We need a one-way lip seal for an air cushion. It sits inside a piston's nose, and near the end of the stroke a 9 mm spear pushes into it.

- Recess: 14 across, 3.6 long. On the outer side the nose's mouth is 11.4 across; on the inner side a well 10.6 across continues.
- Spear: tip 7.4 across, widening to 9 over 2.7 mm, smooth aluminium.

Going in, air trapped on the mouth side, at a peak of about 19 bar, must not pass along the spear. Coming out, supply air at 1 to 8 bar arrives from the well side and has to get past freely.

The seal goes in by hand through the mouth and must stay put when the spear withdraws. Speeds reach 1.5 m/s, temperatures -30 to +80 °C, with a trace of grease. Two per cylinder, 12,000 a year.

It has to fold through an 11.4 mouth and spring out into a 14 mm recess, so it is moulded nitrile rubber, in a low-temperature grade for -30 °C.

The lip points toward the mouth. Trapped air gets behind it and presses it onto the spear, harder as pressure rises. Supply air from the well comes from underneath and lifts it, so no separate check valve is needed.

Free, the lip is 8.6 across: the 7.4 tip enters without touching, and the full spear stretches it by 0.2 a side. It is 0.8 thick at its end and thickens toward the heel, where the bore opens to 10.2.

The rim is 14.5 outside, so it is squeezed by 0.25 a side and seals the recess. A groove between rim and lip gives the lip room to lift. At 3.4 long, the seal has 0.2 of play in the recess.

The model, in OpenSCAD:

```openscad
// Cushion seal. Its lip points out of the piston: trapped air shuts it on the spear, supply air lifts it.

$fn = 96;

SLIP = 0.1;
SPEAR_D = 9;
RECESS_D = 14;
RECESS_W = 3.6;
WELL_D = 10.6;

// A solid about the x axis from (x, radius) points.
module turned(profile) {
    rotate([0, 90, 0])
        rotate_extrude()
            polygon([for (p = profile) [p[1], p[0]]]);
}

rim = RECESS_D / 2 + 0.25;
lip = SPEAR_D / 2 - 2 * SLIP;
long = RECESS_W - 2 * SLIP;

turned([
    [0, WELL_D / 2 - 0.2],
    [long, lip],
    [long, lip + 0.8],
    [long / 2, lip + 1.3],
    [long / 2, rim - 1.1],
    [long, rim - 1],
    [long, rim],
    [0, rim - SLIP / 2]
]);
```
